This is the body of a soft robotic finger, curled 65° toward the palm by a 0.5 mm steel tendon and straightened by its own spring. Measured from the root face, the first 10 mm sit in a 16 mm round clamp. The tendon leaves the root 6 mm to the palm side of the axis and ends in an anchor 2.5 mm across and 4 mm long, which must go in from the upper side of the nose, under a rubber cap made for a 16 mm round-nosed finger. It pulls 18 N, or 30 N in a fault.

In other tests the root swings 45° sideways, pulled by a tendon 6 mm off the axis on one flank that ends in a ferrule 1.8 mm across and 2 mm long. Otherwise a 3 mm pin, 26 mm long and 4 mm off the axis on the other flank, locks it. Keep it under 130 mm long, and draw it curled by 30°. We need 20 a year.

It must be spring, joint and stop at once, so I print it in one piece in PA12, straight and on its flank, so that what bends does so within the layers. Eleven palm notches and eight back notches, 2.2 mm wide, leave webs 1.4 mm thick. The bore narrows toward the back, where the tendon's lever on the webs is longest.

A 3 mm boss round the tendon in each palm notch shuts at full curl and carries the rest of the pull. In the drawn 30° curve, of 145 mm radius, those gaps are partly closed.

At the root, two notches run right round, and a leaf 0.8 mm thick and 29.8 mm long carries the sideways bend: 0.4 × 0.785/29.8 = 1.05% strain at 45° if it bends evenly. The pin's hole runs through all three root pieces. The tendon channels are 1.4 mm, so that powder clears, and a 4.5 mm hole in the nose empties the bore. The palm channel turns up by 40° to the anchor's pocket.

CAD program (CadQuery, mm):

```python
"""Finger tube."""

import cadquery as cq
from math import cos, degrees, radians, sin, sqrt

finger_d = 16
finger_len = 118
nose_s = finger_len - finger_d / 2
tendon_arm = 6  # from the spine to the tendon
channel_d, funnel_d = 1.4, 2.2
bore_palm_w, bore_back_w, bore_palm_z, bore_back_z, bore_r, bore_end = 10.6, 1.2, -4.4, 2.6, 0.5, 103.5
curve_start, curve_r, curve_angle = 27.25, 145, 30
curve_end = curve_start + curve_r * radians(curve_angle)
full_bend = 65
notch_w, notch_pitch = 2.2, 7.25
notch_past = 0.8
palm_floor_r, back_floor_r = 60, 14.5  # a notch's floor is hollow, so that the webs grow longer toward the bore
zones = {"MCP": (curve_start, 5), "PIP": (64, 3), "DIP": (86.25, 3)}  # first palm notch, count; back notches lie between them
stop_d, end_gap, inner_gap = 3, 0.5, 1.05  # as printed; a zone's end notches serve one web, the others two
side_notch_s = 12.5
ring_s = side_notch_s + notch_pitch / 2
side_flare, flare_y = 0.3, 3  # on the far side the root notches open out, so that they shut at 45 degrees
leaf_t, leaf_h, leaf_z, leaf_blend, leaf_start, leaf_end = 0.8, 8, 1, 1.2, 0.8, 30.6
hollow_near, hollow_far, hollow_h, hollow_end = -1.5, 2.7, 10.8, 24
fork_wall, fork_gap, fork_play, tie_len, tie_blend = 0.8, 0.8, 0.6, 0.8, 2
lock_y = -4
lock_d = 3
flank_seat_s, flank_seat_len, flank_seat_w = 23.5, 2.4, 2.2  # takes a ferrule when a tendon is rigged for the sideways bend
ring_arm = 4.5  # in the ring the flank channel lies further in, so that its tendon follows the leaf and bends it evenly
anchor_pocket_d = 2.7
rise_s, rise_r, rise_angle = 102.5, 7, 40  # the tendon turns up in the nose, so that its pocket opens on the back, clear of the pad
escape_d, escape_s, escape_z = 4.5, 102.5, -1.6
lead_in = 0.3


def spine_angle(s, bent=True):
    """How far the finger has turned toward the palm at s."""
    return degrees((min(max(s, curve_start), curve_end) - curve_start) / curve_r) if bent else 0


def spine(s, up=0, bent=True):
    """x and z of the point that lies up from the spine at s."""
    if not bent:
        return (-s, up)
    a, beyond = radians(spine_angle(s)), max(s - curve_end, 0)
    return (-min(s, curve_start) - (curve_r + up) * sin(a) - beyond * cos(a), (curve_r + up) * cos(a) - curve_r - beyond * sin(a))


def station(s, up=0, bent=True):
    """The frame at s: x toward the root, z toward the finger's back."""
    x, z = spine(s, up, bent)
    return cq.Location((x, 0, z), (0, 1, 0), -spine_angle(s, bent))


def upright(frame):
    """The YZ plane of a frame."""
    return cq.Plane(frame * cq.Location(cq.Plane.named("YZ")))


def across(s, up=0, bent=True):
    """The finger's cross-section plane at s; its normal points to the root."""
    return upright(station(s, up, bent))


def spine_path(s0, s1):
    stops = [s0, *(s for s in (curve_start, curve_end) if s0 < s < s1), s1]
    path = cq.Workplane("XZ").moveTo(*spine(s0))
    for a, b in zip(stops, stops[1:]):
        if curve_start <= a < curve_end:
            path = path.threePointArc(spine((a + b) / 2), spine(b))
        else:
            path = path.lineTo(*spine(b))
    return path.wire()


def strand(section, s0, s1, bent):
    """A bar of that section which follows the spine."""
    bar = cq.Workplane(across(s0, 0, bent)).placeSketch(section)
    if bent:
        return bar.sweep(spine_path(s0, s1), transition="transformed")
    return bar.extrude(s0 - s1)


def tube_section():
    return cq.Sketch().circle(finger_d / 2)


def channel_section():
    return cq.Sketch().push([(0, -tendon_arm)]).circle(channel_d / 2)


def bore_section():
    corners = [(-bore_palm_w / 2, bore_palm_z), (bore_palm_w / 2, bore_palm_z), (bore_back_w / 2, bore_back_z), (-bore_back_w / 2, bore_back_z)]
    return cq.Sketch().polygon([*corners, corners[0]]).vertices().fillet(bore_r)


def notch(floor_r):
    """The room of a back notch."""
    centre = sqrt(floor_r**2 - (finger_d / 2) ** 2) - notch_past
    floor = centre - floor_r
    return (
        cq.Workplane("XZ")
        .moveTo(-notch_w / 2, floor)
        .lineTo(-notch_w / 2, centre)
        .lineTo(notch_w / 2, centre)
        .lineTo(notch_w / 2, floor)
        .threePointArc((0, floor - notch_w / 2), (-notch_w / 2, floor))
        .close()
        .revolve(360, (0, centre), (1, centre))
        .val()
    )


def leaf_room(wall):
    """The room on one side of the leaf: wide where it swings, and narrow in the fork that holds its far end."""
    face, cheek = leaf_t / 2, leaf_t / 2 + fork_gap
    foot, head = -leaf_start - leaf_blend, -leaf_end + leaf_blend
    return (
        cq.Workplane("XY", origin=(0, 0, leaf_z))
        .moveTo(head, face)
        .lineTo(foot, face)
        .ellipseArc(leaf_blend, (wall - face) / 2, -90, 90)
        .lineTo(-hollow_end + fork_gap, wall)
        .lineTo(-hollow_end, cheek)
        .lineTo(head, cheek)
        .ellipseArc(leaf_blend, fork_gap / 2, 90, 270)
        .close()
        .extrude(leaf_h / 2, both=True)
    )


def rise_end(bent=True):
    """The floor of the anchor's pocket; x points back along the tendon."""
    return station(rise_s, rise_r - tendon_arm, bent) * cq.Location((0, 0, 0), (0, 1, 0), rise_angle) * cq.Location((0, 0, -rise_r))


bent = True

land_end, tie_h = curve_start - notch_w / 2, (hollow_h - leaf_h) / 2
fork_w, fork_end = leaf_t + 2 * (fork_gap + fork_wall), leaf_end + fork_wall

tube = strand(tube_section(), 0, nose_s, bent).faces(">X").edges().chamfer(lead_in)
nose = cq.Workplane(across(nose_s, 0, bent)).sphere(finger_d / 2, angle1=-90, angle2=0)
tube = tube.union(nose).cut(strand(bore_section(), land_end, bore_end, bent))

# palm and back notches in turn leave a wavy web on each flank
palm_notch, back_notch = notch(palm_floor_r), notch(back_floor_r)
turn_over = cq.Location((0, 0, 0), (1, 0, 0), 180)
for first, count in zones.values():
    for k in range(count):
        tube = tube.cut(palm_notch.moved(station(first + k * notch_pitch, 0, bent) * turn_over))
    for k in range(count - 1):
        tube = tube.cut(back_notch.moved(station(first + (k + 0.5) * notch_pitch, 0, bent)))
    # the stops; in the curve, their gaps are partly shut
    for k in range(count):
        gap = (end_gap if k in (0, count - 1) else inner_gap) * (1 - bent * curve_angle / full_bend)
        stop = (
            cq.Workplane(across(first + k * notch_pitch, -tendon_arm, bent))
            .workplane(offset=notch_w / 2)
            .circle(stop_d / 2)
            .extrude(gap - notch_w)
        )
        tube = tube.union(stop)

# a fork stands forward from the root's land into the bore, clear of the first web
fork_plane = cq.Workplane("YZ", origin=(-land_end, 0, leaf_z))
fork_room = fork_plane.rect(fork_w + 2 * fork_play, hollow_h).extrude(land_end - fork_end).edges("|X").fillet(fork_play)
fork = cq.Workplane("YZ", origin=(-land_end, 0, leaf_z)).rect(fork_w, leaf_h).extrude(land_end - fork_end)
tube = tube.cut(fork_room).union(fork)

# two notches run right round the root
wall = [(notch_w / 2, -finger_d / 2), (notch_w / 2, flare_y), (notch_w / 2 + side_flare, finger_d / 2)]
side_notch = cq.Workplane("XY").polyline([*wall, *[(-x, y) for x, y in reversed(wall)]]).close().extrude(finger_d, both=True)
for s in (side_notch_s, side_notch_s + notch_pitch):
    tube = tube.cut(side_notch.translate((-s, 0, 0)))

# an upright leaf runs from the collar's end to the fork; slots over and under it let the powder out
leaf = cq.Workplane("XY", origin=(-hollow_end, 0, leaf_z)).box(hollow_end, leaf_t, leaf_h, centered=(False, True, True))
slots = (
    cq.Workplane("YZ", origin=(0, (hollow_near + hollow_far) / 2, leaf_z))
    .rarray(1, leaf_h + tie_h, 1, 2)
    .rect(hollow_far - hollow_near, tie_h)
    .extrude(-land_end)
)
tube = tube.union(leaf).cut(leaf_room(hollow_far)).cut(leaf_room(-hollow_near).mirror("XZ")).cut(slots)

# the ring between the notches hangs on the leaf's edges
tie_section = cq.Sketch().rect(tie_len + 2 * tie_blend, hollow_h).vertices().ellipse(tie_blend, tie_h, mode="s")
ties = cq.Workplane("XZ", origin=(-ring_s, 0, leaf_z)).placeSketch(tie_section).extrude(leaf_t / 2, both=True)
tube = tube.union(ties)

# the lock pin's hole runs through collar, ring and land
root = cq.Workplane("YZ")
tube = tube.copyWorkplane(root).pushPoints([(lock_y, 0)]).cskHole(lock_d, lock_d + 2 * lead_in, 90, curve_start)

# the palm channel, its rise in the nose and the anchor's pocket
rise = (
    cq.Workplane(across(rise_s, 0, bent))
    .placeSketch(channel_section())
    .revolve(rise_angle, (0, rise_r - tendon_arm), (1, rise_r - tendon_arm))
)
anchor_pocket = cq.Workplane(upright(rise_end(bent))).circle(anchor_pocket_d / 2).extrude(-finger_d)
tube = tube.cut(strand(channel_section(), 0, rise_s, bent)).cut(rise).cut(anchor_pocket)

# powder leaves the bore by a hole over the pocket
escape_frame = station(escape_s, escape_z, bent) * cq.Location((0, 0, 0), (0, 1, 0), rise_angle)
tube = tube.cut(cq.Workplane(upright(escape_frame)).circle(escape_d / 2).extrude(-finger_len / 4))
tube = tube.copyWorkplane(root).pushPoints([(0, -tendon_arm)]).cskHole(channel_d, funnel_d, 90, funnel_d)

# the flank channel and its seat
tube = tube.copyWorkplane(root).pushPoints([(tendon_arm, 0)]).cskHole(channel_d, funnel_d, 90, side_notch_s)
for s0, s1, arm in ((side_notch_s, side_notch_s + notch_pitch, ring_arm), (side_notch_s + notch_pitch, flank_seat_s, tendon_arm)):
    tube = tube.cut(cq.Workplane("YZ", origin=(-s0, arm, 0)).circle(channel_d / 2).extrude(s0 - s1))
flank_seat = cq.Workplane("XY", origin=(-flank_seat_s, tendon_arm - flank_seat_w / 2, 0)).box(
    flank_seat_len, finger_d, flank_seat_w, centered=(True, False, True)
)
tube = tube.cut(flank_seat)

result = tube
```
